This housing holds the grease-packed gears that move a turbine's flow-control screw; 40 are needed a year, for a damp powerhouse. From the supporting yoke's face on the screw's axis, z runs outward and h up: the yoke has a 90 mm spigot 4 mm high and six M8 threads on 118 mm; the screw's nut runs in two taper bearings 90 mm outside, the outer one shimmed against a shoulder at z = 56 that takes up to 21 kN outward; a layshaft at h = 122 ends in a 28 × 8 mm bearing from z = 65; an IEC FF130 motor at h = 244 seats at z = 27, its body toward the yoke. Wheels 212 and 204 mm over their teeth turn about the nut and the layshaft, from z = 77 out to z = 141, and a clutch plate 174 mm across turns with the nut from z = 68; a flat cover closes the housing at z = 152; a flush M8 × 1 sensor looks in 82.5 mm beside the nut, and a cable is clipped to one side.

Three shafts need fixed centres, and the motor hangs on the same wall. One grey iron casting gives that wall, its bosses and the grease room together. It is sand cast and stress-relieved before the seats are bored.

The room is 250 mm wide inside 10 mm walls, with a 12 mm floor. Ten screw pillars stand inside it, so the outside stays plain. Those round the larger wheel come within 111 mm of its axis, 5 mm clear of the teeth. The cast walls are drawn straight here, so neither pattern nor core would leave its mould cleanly. Before the pattern is made they need 1.5° of draft, added to the metal; at the larger wheel, up to 75 mm below the joint, that takes 75 × tan 1.5° = 2 mm of the 5 mm.

A 144 mm boss reaches back to the yoke round the nut's two bearings. Six M8 screws pass through it from inside, each carrying 21 / 6 = 3.5 kN. A separate 168 mm boss takes the motor, with a 110 mm recess for its spigot.

Two dowel holes in the joint face place the cover, which holds the layshaft's other end. A G1/2 filler on top and a nipple between the nut's bearings let grease in.

The model, in CadQuery:

```python
"""Gear case. z runs outward along the screw's axis, with the yoke's face at z = 985; y is h."""

import math
import cadquery as cq

PITCH = {2.5: 0.45, 3: 0.5, 4: 0.7, 5: 0.8, 6: 1, 8: 1.25, 10: 1.5, 12: 1.75, 16: 2, 20: 2.5}
CLEAR = {3: 3.4, 4: 4.5, 5: 5.5, 6: 6.6, 8: 9, 10: 11, 12: 13.5, 16: 17.5, 20: 22}
PIN_TIGHT = 0.02
EDGE = 0.5  # cut edges that a hand meets are broken so much before painting
STOCK = 3
SPOT = 1.5
G12 = 20.955
NIPPLE_SPOT_D = 18
NIPPLE_THREAD_L = 9
SPIGOT_L = 4
YOKE_END = 985
SWITCH_THREAD_L = 10
GEAR_S = 1038
GEAR_DEEP = 99
GEAR_W = 270
GEAR_TOP = 303
GEAR_DROP = 5
GEAR_CORNER = 35
GEAR_COVER_S = GEAR_S + GEAR_DEEP
GEAR_WALL, GEAR_FLOOR, GEAR_THREAD_L = 10, 12, 18
GEAR_SINK_D = 15
MODULE = 2
Z_MOTOR = 22
Z_FIRST = 100
Z_LAY = 18
Z_OUTPUT = 104
LAY_H = MODULE * (Z_LAY + Z_OUTPUT) / 2
MOTOR_H = LAY_H + MODULE * (Z_MOTOR + Z_FIRST) / 2
GEAR_SCREW_R = 122
GEAR_SCREWS = [(side * t, h) for side in (-1, 1) for t, h in [(GEAR_SCREW_R / 2, -GEAR_SCREW_R * math.sin(math.pi / 3)), (GEAR_SCREW_R, 0), (GEAR_SCREW_R, LAY_H), (GEAR_SCREW_R, MOTOR_H), (84, 288)]]
GEAR_DOWELS = [(-GEAR_SCREW_R, LAY_H / 2), (GEAR_SCREW_R, 1.5 * LAY_H)]
GEAR_DOWEL_D = 8
GEAR_DOWEL_IN = 12
NUT_BOSS_D, CASE_SCREWS, CASE_SCREW_S = 144, (118, 6, 0), GEAR_S + 4
MOTOR_S, MOTOR_BOSS_D, MOTOR_SPIGOT_D, MOTOR_BOLTS = 1012, 168, 110, (130, 4, 45)  # IEC 60072 flange FF130
MOTOR_RECESS_L = 5
FILLER_S, FILLER_D, FILLER_H = 1080, 32, 4
THRUST_D = 90
THRUST_FROM, THRUST_TO = YOKE_END + SPIGOT_L, GEAR_S + 2
THRUST_SHIM = (70, THRUST_D - 0.2, 1)  # DIN 988, picked to leave the pair 0.1 of end play at most
THRUST_FLOOR = THRUST_TO + THRUST_SHIM[2]
GREASE_S = (THRUST_FROM + THRUST_TO) / 2
GREASE_ANGLE = 120
GREASE_R = NUT_BOSS_D / 2 - SPOT
SLIP_SENSOR_AT = (82.5, 0)
SLIP_SENSOR_D = 8
FLOOR_BEARING = (12, 28, 8)
FLOOR_ROOM_D = 24
LAY_S = GEAR_S + GEAR_FLOOR
GEAR_CLIP_S = 1060


def turn(point, angle, about=(0, 0)):
    """A point turned by an angle, and counted from another."""
    c, s = math.cos(math.radians(angle)), math.sin(math.radians(angle))
    return (about[0] + point[0] * c - point[1] * s, about[1] + point[0] * s + point[1] * c, *point[2:])


def circle_of(pattern):
    d, count, first = pattern
    return [turn((d / 2, 0), first + 360 * k / count) for k in range(count)]


GEAR_CLIP = cq.Plane((GEAR_W / 2, LAY_H, GEAR_CLIP_S), (0, 1, 0), (1, 0, 0))
NUT_NIPPLE = cq.Plane(turn((0, GREASE_R, GREASE_S), -GREASE_ANGLE), (0, 0, 1), turn((0, 1, 0), -GREASE_ANGLE))
FILLER = cq.Plane((0, GEAR_TOP, FILLER_S), (1, 0, 0), (0, 1, 0))
MOTOR_SCREWS = [turn(p, 0, (0, MOTOR_H)) for p in circle_of(MOTOR_BOLTS)]


def boss(d, start, end, at=((0, 0),), plane="XY"):
    """Cylinders along the plane's normal."""
    return cq.Workplane(plane).workplane(offset=start).pushPoints(list(at)).circle(d / 2).extrude(end - start)


def tapped(d, start, end, at=((0, 0),), plane="XY"):
    """Blind threads, drilled three pitches deeper."""
    drilled = end + math.copysign(3 * PITCH[d], end - start)
    return boss(d, start, end, at, plane).union(boss(d - PITCH[d], start, drilled, at, plane))


def grease_way(place, depth):
    """For a nipple M10 x 1."""
    return (
        boss(NIPPLE_SPOT_D, 0, 10, plane=place)
        .union(boss(10, -NIPPLE_THREAD_L, 0, plane=place))
        .union(boss(9, -depth, 0, plane=place))
    )


def gear_outline(inset=0, z=0):
    half, top, corner = GEAR_W / 2 - inset, GEAR_TOP - inset, GEAR_CORNER - inset
    return (
        cq.Workplane("XY", origin=(0, 0, z))
        .moveTo(-half, -GEAR_DROP)
        .threePointArc((0, -GEAR_DROP - half), (half, -GEAR_DROP))
        .lineTo(half, top - corner)
        .tangentArcPoint((-corner, corner))
        .lineTo(corner - half, top)
        .tangentArcPoint((-corner, -corner))
        .close()
    )


def gear_case_casting():
    """With stock on the joint, the two flanges and the filler."""
    floor, joint, motor = GEAR_S + GEAR_FLOOR, GEAR_COVER_S + STOCK, [(0, MOTOR_H)]
    plan = (
        gear_outline(GEAR_WALL, floor)
        .extrude(-1)
        .cut(boss(22, floor - 1, floor, GEAR_SCREWS + GEAR_DOWELS))  # a pillar for each
    )
    room = (
        plan.faces(">Z").wires().toPending()
        .offset2D(-6)
        .offset2D(6)  # rounds the corners beside them
        .extrude(GEAR_DEEP, combine=False)
        .cut(boss(FLOOR_BEARING[1] + 2 * GEAR_WALL, floor, LAY_S + FLOOR_BEARING[2], [(0, LAY_H)]))
        .faces("<Z").edges().fillet(3)
    )
    motor_boss = boss(MOTOR_BOSS_D, MOTOR_S - STOCK, GEAR_S + 16, motor).faces(">Z").edges().fillet(3)
    blend = cq.selectors.BoxSelector(
        (-MOTOR_BOSS_D / 2 - 2, MOTOR_H - MOTOR_BOSS_D / 2 - 2, GEAR_S - 1),
        (MOTOR_BOSS_D / 2 + 2, GEAR_TOP + 1, GEAR_S + 17),
        boundingbox=True,
    )
    return (
        gear_outline(z=GEAR_S)
        .extrude(joint - GEAR_S)
        .faces("<Z").edges().fillet(5)
        .union(boss(NUT_BOSS_D, YOKE_END - STOCK, GEAR_S))
        .edges(cq.selectors.NearestToPointSelector((0, 0, GEAR_S))).fillet(6)
        .union(motor_boss)
        .edges(blend).fillet(4)  # the motor's boss blends into top and back
        .union(boss(FILLER_D, 0, FILLER_H + STOCK, plane=FILLER))
        .cut(room)
        .cut(boss(THRUST_D - 12, YOKE_END - STOCK, floor))
        .cut(boss(80, MOTOR_S - STOCK, floor, motor))
    )


def flange_rim(edge):
    """The outer edges of the two flanges."""
    return (
        edge.geomType() == "CIRCLE"
        and round(edge.radius(), 3) in (NUT_BOSS_D / 2, MOTOR_BOSS_D / 2)
        and edge.Center().z < MOTOR_S + 1
    )


floor, lay, motor = GEAR_S + GEAR_FLOOR, [(0, LAY_H)], [(0, MOTOR_H)]
thrust_seat = (
    cq.Workplane("XZ")
    .polyline([(0, YOKE_END), (THRUST_D / 2 + 1, YOKE_END), (THRUST_D / 2, YOKE_END + 1), (THRUST_D / 2, THRUST_FLOOR), (0, THRUST_FLOOR)])
    .close()
    .revolve(360, (0, 0, 0), (0, 1, 0))
)
case = (
    gear_case_casting()
    .intersect(boss(4 * GEAR_TOP, YOKE_END, GEAR_COVER_S))
    .cut(thrust_seat)
    .cut(boss(CLEAR[8], YOKE_END, floor, circle_of(CASE_SCREWS)))
    .cut(boss(GEAR_SINK_D, CASE_SCREW_S, floor, circle_of(CASE_SCREWS)))
    .cut(boss(FLOOR_BEARING[1], LAY_S, GEAR_COVER_S, lay))
    .cut(boss(FLOOR_ROOM_D, LAY_S - 1, LAY_S, lay))
    .cut(boss(MOTOR_BOSS_D + 2, MOTOR_S - STOCK, MOTOR_S, motor))
    .edges().filter(flange_rim).chamfer(EDGE)
    .cut(boss(MOTOR_SPIGOT_D, MOTOR_S, MOTOR_S + MOTOR_RECESS_L, motor))
    .cut(tapped(8, MOTOR_S, MOTOR_S + GEAR_THREAD_L, MOTOR_SCREWS))
    .cut(tapped(8, GEAR_COVER_S, GEAR_COVER_S - GEAR_THREAD_L, GEAR_SCREWS))
    .cut(boss(GEAR_DOWEL_D - PIN_TIGHT, GEAR_COVER_S - GEAR_DOWEL_IN, GEAR_COVER_S, GEAR_DOWELS))
    .cut(boss(GEAR_DOWEL_D - 0.3, GEAR_COVER_S - GEAR_DOWEL_IN - 1, GEAR_COVER_S, GEAR_DOWELS))
    .cut(boss(FILLER_D + 2, FILLER_H, FILLER_H + STOCK, plane=FILLER))
    .cut(boss(G12, -GEAR_WALL, FILLER_H, plane=FILLER))
    .cut(grease_way(NUT_NIPPLE, GREASE_R))
    .cut(boss(NIPPLE_SPOT_D, YOKE_END, GEAR_S + SPOT, [SLIP_SENSOR_AT]))
    .cut(boss(SLIP_SENSOR_D, GEAR_S, floor, [SLIP_SENSOR_AT]))
    .cut(tapped(5, 0, -SWITCH_THREAD_L, plane=GEAR_CLIP))
)

result = case
```
